This link joins shoulder (J2) and elbow (J3), 800 mm apart. Datum: J2, z toward J3, x to the rear, y across; the forearm hangs at y 0.

Both reducers' outputs seat at y −290, screwed from outside. J2: Ø250 spigot, twelve M16 on Ø200. J3: Ø260, ten M12 on Ø220, with a Ø90 cable sleeve in its middle. The turret's face passes at y −265, recessed within 178 mm of J2.

Twelve cables enter by a Ø60 port at x 56, z 500; eleven leave through the sleeve, with a hanging loop between.

Shoulder stop at x 26, z 333, y −284, turned 4.5°: M10 at ±30, Ø20 dowels at ±68. Elbow stop at x −7, z 612, turned 2°: 128 × 25 foot on y −312, M10 at ±52.

J2 peaks at 12.3 kN m; 2.1 kN hangs from J3. 300 a year; light matters.

The weight at J3 hangs about 370 mm beside the arm and twists it with 2.1 × 0.37 = 0.8 kN m, so I want a closed box. The cables need its inside anyway. It's sand cast in ductile iron, on a core held through the cable port and the hub slots.

At the waist the box is 242 mm wide and 149 mm deep with 10 mm walls. Taken as a plain box, it sees about 25 MPa at J2's peak. The hubs widen to a 169 mm radius for the reducers. Both seats face the same way. Twelve M16 at about 130 kN hold 18.7 kN m by friction.

Each hub is open outside, so that a key reaches the screws. Thin skirts stand round both reducers. The one at J2 runs in the turret's recess and hides the flange; the one at J3 ends 24 mm short of its flange, which stays in sight. The elbow stop sits in a milled pocket, which takes its blow instead of the screws.

The model, in build123d:

```python
"""Lower arm."""

import functools
import math
from collections import namedtuple
from build123d import *

ARM_LENGTH = 800
RANGES = {"J1": (-180, 180), "J2": (-126, 135), "J3": (-230, 55), "J4": (-180, 180), "J5": (-120, 120), "J6": (-360, 360)}
DRAFT, STOCK, SPOT, LEAD_IN = 1.2, 3, 2, 0.8  # SPOT: the depth of a spot face
CAST_EDGE = 3
PITCH = {3: 0.5, 4: 0.7, 5: 0.8, 6: 1, 8: 1.25, 10: 1.5, 12: 1.75, 16: 2, 20: 2.5}
TAP_DRILL = {3: 2.5, 4: 3.3, 5: 4.2, 6: 5, 8: 6.8, 10: 8.5, 12: 10.2, 16: 14, 20: 17.5}
CLEARANCE = {3: 3.4, 4: 4.5, 5: 5.5, 6: 6.6, 8: 9, 10: 11, 12: 13.5, 16: 17.5}
COUNTERBORE = {4: 8, 5: 10, 6: 11, 8: 15, 10: 18, 12: 20, 16: 26}
PLUG = 10
PLUG_PITCH = 1
CORD, RING_GROOVE = 2, (3, 1.5)  # O-rings on flat faces: the groove's width and depth
LARGE_PIN = (12, 24)
ZERO_HOLE = (6, 9)  # one on each side of an axis: a gauge with two pins enters both only at the axis's zero
Bolts = namedtuple("Bolts", "m pcd count start", defaults=[0])
Taps = namedtuple("Taps", "plane m depth points drill fine", defaults=[None, None])
Holes = namedtuple("Holes", "plane d depth points")
Reducer = namedtuple("Reducer", "od pilot back flange nose front out face bore case_bolts out_bolts")
R1 = Reducer(440, 370, 10, 25, 370, 75, 330, 85, 138, Bolts(12, 410, 18), Bolts(16, 280, 12))
R2 = Reducer(325, 280, 59, 28, 280, 66, 250, 78, 62, Bolts(12, 304, 16, 11.25), Bolts(16, 200, 12, 15))
R3 = Reducer(344, 280, 10, 25, 280, 75, 260, 85, 138, Bolts(12, 316, 8, 22.5), Bolts(12, 220, 10))
OUTPUT_RINGS = {R1: 250, R2: 170, R3: 186}  # inside the bolt circles
SLEEVE1 = (90, 80, 180, 0.08)
OVERRUN, STOP_SCREW = 0.6, 10
FORK_STOP_Y = -284
FORK_STOP_THICK = 15
PRONG_ROOT = (74, 292)
BRIDGE_HEIGHT = 84
BRIDGE_SCREWS, BRIDGE_DOWELS, BRIDGE_DOWEL, BRIDGE_PAD = [(-30, 0), (30, 0)], [(-68, 0), (68, 0)], (20, 40), (184, 44, 37)  # the pad's length, width and depth
DOG_R = 176
DOG_THICK = 25
DOG_SEAT_Y = -312
DOG_FOOT = (128, 25)
DOG_SCREWS = [(-52, 0), (52, 0)]
DOG_POCKET, DOG_POCKET_FROM, DOG_POCKET_PLAY, DOG_WALL, DOG_BOSS = 54, 168, 0.1, 14, (24, 34)  # the elbow stop (the dog) slides outward in it, and lifts out past the rim of the elbow's housing
DOWEL_GRIP = 0.03
ARM_INNER, ARM_CROWN, ARM_END, ARM_BOW, ARM_WALL = -285, -460, -379, 26, 10
HUB_R, WAIST_HALF, FACET_Y, ARM_EDGE = 169, 121, -428, 5
SKIRT_R, SKIRT_WALL, SKIRT_Y = 166, 8, -254
HUB_SEAT_Y, HUB_WEB_Y, HUB_LEDGE_Y, HUB_RECESS_R, HUB_POCKET_R = -290, -318, -356, 156, 132
HUB_SLOT, HUB_NOTCH, HUB_NOTCH_Y = (110, 44), 80, -329  # the harness passes under the elbow's cover in the notch
HUB_PLUGS = {R2: [(-34, 0), (0, 0), (34, 0)], R3: [(-72, 0), (72, 0)]}  # a key reaches the J2 motor's end screw through the middle one
HUB_WELLS, SLEEVE3_Y = {R2: (50, 9), R3: (83, 6)}, -315  # radius and depth of the grease's way to the plugs
COVER_D = 298
COVER_BOLTS = Bolts(4, 282, 4, 72)
ARM_BOSSES, ARM_BOSS_SIZE, ARM_BOSS_Y = (290, 520), (60, 46), -470
ARM_PORT, ARM_PORT_Y, ARM_PORT_D, ARM_PORT_BOSS, ARM_EARTH = (56, 500), -300, 60, (100, 20), (52, -40)  # the harness enters beyond the reach of the turret's face
ARM_FEED_PAD, ARM_FEED_PAD_AT = (26, 40, 3), (-10, -56)  # inside the wall: the port's ring is fed through it from the elbow stop's pocket
ARM_ZERO_PAD = (44, 24, 174)  # width, depth, height from J2
ARM_LUG_ANGLE, ARM_LUG, ARM_LUG_THICK, ARM_LUG_HOLE = 202, [(155, -46), (232, -10), (232, 10), (155, 46)], 18, (206, 22)
ARM_ZERO_BOSS, ARROW_AT, ARROW = (34, 12, -356), (52, 222), [(-16, -15), (20, 0), (-16, 15)]
BRACKET_ANGLES = (22, -27)
ELBOW_LUGS = (153, 198)
CONDUIT_SCREWS = Bolts(5, 80, 4, 45)


def up(z, x=0, y=0):
    return Plane((x, y, z), (1, 0, 0), (0, 0, 1))


def down(z, x=0, y=0):
    return Plane((x, y, z), (1, 0, 0), (0, 0, -1))


def near(y, x=0, z=0):
    return Plane((x, y, z), (1, 0, 0), (0, -1, 0))


def far(y, x=0, z=0):
    return Plane((x, y, z), (1, 0, 0), (0, 1, 0))


def aft(x, y=0, z=0):
    return Plane((x, y, z), (0, 1, 0), (1, 0, 0))


def polar(r, angle, centre=(0, 0)):
    return centre[0] + r * math.cos(math.radians(angle)), centre[1] + r * math.sin(math.radians(angle))


def ring(bolts):
    return [polar(bolts.pcd / 2, bolts.start + 360 * k / bolts.count) for k in range(bolts.count)]


def moved(points, by):
    return [(x + by[0], y + by[1]) for x, y in points]


def swung(points, angle):
    return [tuple(Vector(p).rotate(Axis.Z, angle))[:2] for p in points]


def on(frame, plane, turn=0):
    return frame * plane.location * Rot(Z=turn)


def pin_seat(plane, bolts, facing=False):
    """Midway between the first two screws, with x outward: in the plane, or in the face that lies against it."""
    mouth = plane.from_local_coords(polar(bolts.pcd / 2, bolts.start + 180 / bolts.count))
    return Plane(mouth, mouth - plane.origin, -plane.z_dir if facing else plane.z_dir)


def seats(plane, points=((0, 0),)):
    return [plane.location * Pos(x, y) for x, y in points]


def outline(points, radius=0):
    with BuildSketch() as sketch:
        turn = sum(a[0] * b[1] - a[1] * b[0] for a, b in zip(points, [*points[1:], points[0]]))
        Polygon(*(points if turn > 0 else points[::-1]), align=None)
        if radius:
            fillet(sketch.vertices(), radius)
    return sketch.face()


def rounded(width, height, radius, at=(0, 0)):
    return outline(moved([(-width / 2, -height / 2), (width / 2, -height / 2), (width / 2, height / 2), (-width / 2, height / 2)], at), radius)


def oval(length, width, at=(0, 0), angle=0):
    with BuildSketch() as sketch:
        with Locations(at):
            SlotOverall(length, width, rotation=angle)
    return sketch.face()


def prism(plane, face, height, draft=0):
    """The face raised from the plane (sunk, if the height is negative), leaning in by the draft."""
    face = face if face.normal_at().Z * height > 0 else -face
    way = plane.z_dir * height
    return Solid.extrude_taper(plane * face, way, draft) if draft else Solid.extrude(plane * face, way)


def boss(plane, face, height, draft, edge=CAST_EDGE):
    """A prism with its top edge rounded."""
    body = prism(plane, face, height, draft)
    return body.fillet(edge, body.faces().sort_by(Axis(plane.origin, plane.z_dir))[-1].edges())


def turned(plane, profile):
    """A profile of (radius, height) revolved about the plane's normal."""
    return plane * Solid.revolve(Plane.XZ * outline(profile), 360, Axis.Z)


def rod(plane, d, start, end, at=(0, 0)):
    return plane * (Pos(*at, min(start, end)) * Solid.make_cylinder(d / 2, abs(end - start)))


def slab(x0, x1, y0, y1, z0, z1):
    return Solid.make_box(x1 - x0, y1 - y0, z1 - z0, Plane((x0, y0, z0)))


def cut(*solids):
    add(list(solids), mode=Mode.SUBTRACT)


def sink(plane, points, profile):
    tool = turned(Plane.XY, profile)
    cut(*[place * tool for place in seats(plane, points)])


def bore(plane, d, depth, points=((0, 0),), lead=0, above=0):
    """A flat-bottomed hole, which also clears what stands above the plane."""
    mouth = [(d / 2, -lead), (d / 2 + lead, 0)] if lead else [(d / 2, 0)]
    sink(plane, points, [(0, -depth), (d / 2, -depth), *mouth, *([(d / 2 + lead, above)] if above else []), (0, above)])


def drilled(plane, d, depth, points):
    sink(plane, points, [(0, -depth - 0.3 * d), (d / 2, -depth), (d / 2, 0), (0, 0)])


def pin_hole(plane, pin, points=((0, 0),)):
    """For half of a dowel."""
    return Holes(plane, pin[0], pin[1] / 2 + 1, points)


def zero_hole(plane):
    return Holes(plane, *ZERO_HOLE, [(0, 0)])


def reamed(*groups):
    for group in groups:
        drilled(*group)


def tapped(*groups):
    """Threads to their depth; the tap drill goes three pitches further, unless its depth is given."""
    for plane, m, depth, points, drill, fine in groups:
        r, drill = (m - fine if fine else TAP_DRILL[m]) / 2, drill or depth + 3 * (fine or PITCH[m])
        sink(plane, points, [(0, -drill - 0.6 * r), (r, -drill), (r, -depth), (m / 2, -depth), (m / 2, 0), (0, 0)])


def plug_taps(plane, depth, points=((0, 0),), drill=None):
    return Taps(plane, PLUG, depth, points, drill, PLUG_PITCH)


def ring_groove(plane, inside):
    """For an O-ring of that bore, which the mating face squeezes by a quarter."""
    r, (width, depth) = (inside + CORD) / 2, RING_GROOVE
    cut(turned(plane, [(r - width / 2, 0), (r + width / 2, 0), (r + width / 2, -depth), (r - width / 2, -depth)]))


def counterbored(plane, m, depth, head, points, above=0):
    sink(plane, points, [(0, -depth), (CLEARANCE[m] / 2, -depth), (CLEARANCE[m] / 2, -head), (COUNTERBORE[m] / 2, -head), (COUNTERBORE[m] / 2, above), (0, above)])


def arrows(at, angle=0):
    """A pair of raised arrows, which show the ways that an axis turns."""
    return [outline(swung([(side * (at[0] + x), at[1] + z) for x, z in ARROW], angle)) for side in (1, -1)]


HUBS = ((0, R2), (ARM_LENGTH, R3))
FLANK_R = ((ARM_LENGTH / 2) ** 2 + WAIST_HALF**2 - HUB_R**2) / (2 * (HUB_R - WAIST_HALF))


def cover_screws(hub):
    return ring(COVER_BOLTS._replace(start=COVER_BOLTS.start + BRACKET_ANGLES[hub > 0]))


def arm_outline(inset=0):
    r, angle = HUB_R - inset, math.degrees(math.atan2(ARM_LENGTH / 2, FLANK_R + WAIST_HALF))
    elbow = (0, ARM_LENGTH)
    with BuildSketch() as sketch:
        with BuildLine():
            ThreePointArc(polar(r, 180 - angle), (0, -r), polar(r, angle))
            ThreePointArc(polar(r, angle), (WAIST_HALF - inset, ARM_LENGTH / 2), polar(r, -angle, elbow))
            ThreePointArc(polar(r, -angle, elbow), (0, ARM_LENGTH + r), polar(r, 180 + angle, elbow))
            ThreePointArc(polar(r, 180 + angle, elbow), (inset - WAIST_HALF, ARM_LENGTH / 2), polar(r, 180 - angle))
        make_face()
    return sketch.face()


def arm_crown(inset=0):
    """All that lies inside the bowed outer face."""
    ends = -HUB_R - 20, ARM_LENGTH + HUB_R + 20
    with BuildPart() as crown:
        with BuildSketch(aft(-300)):
            with BuildLine():
                ThreePointArc((ARM_END + 5 + inset, ends[0]), (ARM_CROWN + inset, ARM_LENGTH / 2), (ARM_END + 5 + inset, ends[1]))
                Polyline((ARM_END + 5 + inset, ends[1]), (-200, ends[1]), (-200, ends[0]), (ARM_END + 5 + inset, ends[0]))
            make_face()
        extrude(amount=600)
    return crown.part


def arm_hollow_side(inset=0):
    """The bow of the inner face, between the hubs."""
    start, end, y = HUB_R + 4, ARM_LENGTH - HUB_R - 4, ARM_INNER - inset
    with BuildPart() as bow:
        with BuildSketch(aft(-300)):
            with BuildLine():
                ThreePointArc((y, start), (y - ARM_BOW, ARM_LENGTH / 2), (y, end))
                Polyline((y, end), (-200, end), (-200, start), (y, start))
            make_face()
        extrude(amount=600)
    return bow.part


ARM_PORT_SEAT, ARM_EARTH_SEAT = far(ARM_PORT_Y, *ARM_PORT), near(HUB_WEB_Y, ARM_EARTH[0], ARM_LENGTH + ARM_EARTH[1])
SHOULDER_LUG_ANGLES = [270 - limit + side * OVERRUN for side, limit in zip((1, -1), RANGES["J2"])]
ELBOW_LUG_ANGLES = [(lug + limit + side * OVERRUN) % 360 for side, lug, limit in zip((-1, 1), ELBOW_LUGS, RANGES["J3"])]
PRONG_ANGLE, DOG_ANGLE = (SHOULDER_LUG_ANGLES[1] - SHOULDER_LUG_ANGLES[0]) % 360 / 2, (ELBOW_LUG_ANGLES[0] - ELBOW_LUG_ANGLES[1]) / 2
FORK_STOP_TURN, DOG_TURN = SHOULDER_LUG_ANGLES[1] - PRONG_ANGLE - 90, ELBOW_LUG_ANGLES[1] + DOG_ANGLE - 270
BRIDGE_MIDDLE = PRONG_ROOT[1] + BRIDGE_HEIGHT / 2
BRIDGE_SEAT = Plane(on(Location(), near(FORK_STOP_Y), FORK_STOP_TURN) * Location((0, BRIDGE_MIDDLE, 0), (0, 180, 0)))  # y runs toward the elbow
DOG_SEAT = Plane(on(Location(), far(DOG_SEAT_Y, 0, ARM_LENGTH), -DOG_TURN) * Pos(0, DOG_R + DOG_THICK / 2))  # y runs away from J3
DOG_POCKET_DEPTH = ARM_INNER - DOG_SEAT_Y


def dog_pocket(grow=0):
    return rounded(DOG_FOOT[0] + DOG_POCKET_PLAY + 2 * grow, DOG_POCKET + 2 * grow, 7 + grow, (0, DOG_POCKET_FROM + DOG_POCKET / 2 - DOG_R - DOG_THICK / 2))


def bridge_pad():
    return prism(BRIDGE_SEAT.offset(STOCK), oval(*BRIDGE_PAD[:2]), -BRIDGE_PAD[2] - STOCK, -DRAFT)


def arm_facets(inset=0):
    r = FLANK_R + 3 + 1.4 * inset
    return [turned(near(FACET_Y, side * (FLANK_R + WAIST_HALF), ARM_LENGTH / 2).rotated((0, 90, 0)), [(0, -30), (r - 30, -30), (r + 50, 50), (0, 50)]) for side in (1, -1)]


def arm_skirts(inner):
    """The one at J2 hides the reducer's flange and screws; at J3 they stay in sight."""
    rise = SKIRT_Y - ARM_INNER + STOCK
    return [turned(far(ARM_INNER, 0, s), [(inner, 0), (SKIRT_R, 0), (SKIRT_R - 0.8, rise), (inner and inner + 0.8, rise)]) for s, _ in HUBS]


@functools.cache
def lower_arm_skin():
    with BuildPart() as skin:
        add(prism(near(ARM_INNER), arm_outline(), 190, DRAFT) & arm_crown())
        fillet([e for e in skin.edges() if e.bounding_box().max.Y < ARM_INNER - 20], ARM_EDGE)
        cut(*arm_facets())
        add([boss(near(ARM_CROWN + 8), oval(*ARM_BOSS_SIZE, (0, s)), ARM_CROWN + 8 - ARM_BOSS_Y, 8) for s in ARM_BOSSES])
        add([prism(near(-400), arrow, 70) & arm_crown(-2) for arrow in arrows(ARROW_AT)])
        add(prism(near(ARM_INNER, 0, ARM_LENGTH), Rot(Z=ARM_LUG_ANGLE) * outline(ARM_LUG, 5), ARM_LUG_THICK, 3))
        width, depth, height = ARM_ZERO_PAD
        add(prism(near(ARM_INNER), rounded(width, 20, 0, (0, 10 - height - STOCK)), depth, 2))
        add(rod(up(ARM_LENGTH + HUB_R, 0, ARM_ZERO_BOSS[2]), ARM_ZERO_BOSS[0], -10, ARM_ZERO_BOSS[1] - 2))
    return skin.part


@functools.cache
def lower_arm_casting():
    with BuildPart() as casting:
        add(lower_arm_skin())
        room = prism(near(ARM_INNER - ARM_WALL), arm_outline(ARM_WALL), 180, DRAFT) & arm_crown(ARM_WALL)
        room = room.cut(arm_hollow_side(ARM_WALL), *arm_facets(ARM_WALL), *[rod(near(0, 0, s), 2 * HUB_R - 2, 200, 500) for s, _ in HUBS])
        room = room.cut(prism(DOG_SEAT.offset(-DOG_WALL), dog_pocket(DOG_WALL), 60), *[rod(DOG_SEAT, DOG_BOSS[0], -DOG_BOSS[1], 0, p) for p in DOG_SCREWS])
        room = room.cut(prism(ARM_PORT_SEAT.offset(-ARM_PORT_BOSS[1]), rounded(*ARM_FEED_PAD, ARM_FEED_PAD_AT), ARM_PORT_BOSS[1]))
        cut(arm_hollow_side(), *room.solids())
        cut(prism(DOG_SEAT.offset(STOCK), dog_pocket(-STOCK), DOG_POCKET_DEPTH))
        add([*arm_skirts(SKIRT_R - SKIRT_WALL), bridge_pad()])
        ledge = HUB_WEB_Y - HUB_LEDGE_Y + STOCK
        for s, reducer in HUBS:
            cut(turned(near(HUB_WEB_Y, 0, s), [(0, 0), (HUB_POCKET_R - 8, 0), (HUB_POCKET_R - 1, 7), (HUB_POCKET_R, ledge), (HUB_RECESS_R - 2, ledge), (HUB_RECESS_R, 160), (0, 160)]))
            well, depth = HUB_WELLS[reducer]
            cut(turned(far(HUB_SEAT_Y, 0, s), [(0, -depth), (well, -depth), (well + 6, STOCK), (reducer.out / 2 - STOCK, STOCK), (reducer.out / 2 - STOCK, 9), (0, 9)]))
            way = 1 if s == 0 else -1
            cut(prism(up(s + way * 120, 0, FACET_Y + 30), rounded(*HUB_SLOT, 18), way * 70))
        cut(prism(up(ARM_LENGTH - 120, 0, HUB_NOTCH_Y - 30), rounded(HUB_NOTCH, 60, 4), -70), rod(far(0, 0, ARM_LENGTH), SLEEVE1[0] - 2 * STOCK, HUB_WEB_Y, HUB_SEAT_Y))
        add(rod(ARM_PORT_SEAT, ARM_PORT_BOSS[0], -ARM_PORT_BOSS[1], STOCK))
        cut(rod(ARM_PORT_SEAT, ARM_PORT_D, -ARM_PORT_BOSS[1] - 3, 9))
    return casting.part


HUB_PLUG_TAPS = [plug_taps(near(HUB_WEB_Y, 0, s), 24, HUB_PLUGS[reducer]) for s, reducer in HUBS]
ARM_TAPS = [Taps(ARM_EARTH_SEAT, 6, 12, [(0, 0)]), Taps(ARM_PORT_SEAT, CONDUIT_SCREWS.m, 12, ring(CONDUIT_SCREWS)),
            Taps(BRIDGE_SEAT, STOP_SCREW, 23, BRIDGE_SCREWS), Taps(DOG_SEAT, STOP_SCREW, 22.5, DOG_SCREWS, 25)]
COVER_TAPS = [Taps(near(HUB_LEDGE_Y, 0, s), COVER_BOLTS.m, 10, cover_screws(s)) for s, _ in HUBS]
HUB_PINS = [pin_seat(near(HUB_SEAT_Y, 0, s), reducer.out_bolts, True) for s, reducer in HUBS]
ARM_HOLES = [*[pin_hole(seat, LARGE_PIN) for seat in HUB_PINS], zero_hole(down(-ARM_ZERO_PAD[2], 0, ARM_INNER - ARM_ZERO_PAD[1] / 2)),
             zero_hole(up(ARM_LENGTH + HUB_R + ARM_ZERO_BOSS[1] - 2, 0, ARM_ZERO_BOSS[2])), Holes(BRIDGE_SEAT, BRIDGE_DOWEL[0] - DOWEL_GRIP, BRIDGE_DOWEL[1] - FORK_STOP_THICK + 1, BRIDGE_DOWELS)]

with BuildPart() as arm:
    add(lower_arm_casting())
    cut(slab(-50, 50, -400, -200, -200, -ARM_ZERO_PAD[2]))
    for s, reducer in HUBS:
        cut(rod(far(SKIRT_Y, 0, s), 2 * HUB_R, 0, 9))
        bore(far(ARM_INNER, 0, s), reducer.out, ARM_INNER - HUB_SEAT_Y, lead=LEAD_IN)
        ring_groove(far(HUB_SEAT_Y, 0, s), OUTPUT_RINGS[reducer])
        bore(near(HUB_LEDGE_Y - STOCK, 0, s), COVER_D + 4, STOCK)
        counterbored(near(HUB_WEB_Y, 0, s), reducer.out_bolts.m, 30, SPOT, ring(reducer.out_bolts), above=9)
    bore(far(HUB_SEAT_Y - HUB_WELLS[R3][1], 0, ARM_LENGTH), SLEEVE1[0], HUB_SEAT_Y - HUB_WELLS[R3][1] - SLEEVE3_Y, lead=LEAD_IN)
    cut(rod(ARM_PORT_SEAT, ARM_PORT_BOSS[0] + 4, 0, 9), prism(BRIDGE_SEAT, oval(BRIDGE_PAD[0] + 2, BRIDGE_PAD[1] + 2), STOCK), prism(DOG_SEAT, dog_pocket(), DOG_POCKET_DEPTH))
    tapped(*HUB_PLUG_TAPS, *COVER_TAPS, *ARM_TAPS)
    reamed(*ARM_HOLES)
    bore(far(ARM_INNER, 0, ARM_LENGTH), ARM_LUG_HOLE[1], ARM_LUG_THICK, [polar(ARM_LUG_HOLE[0], -ARM_LUG_ANGLE)])

result = arm.part
```
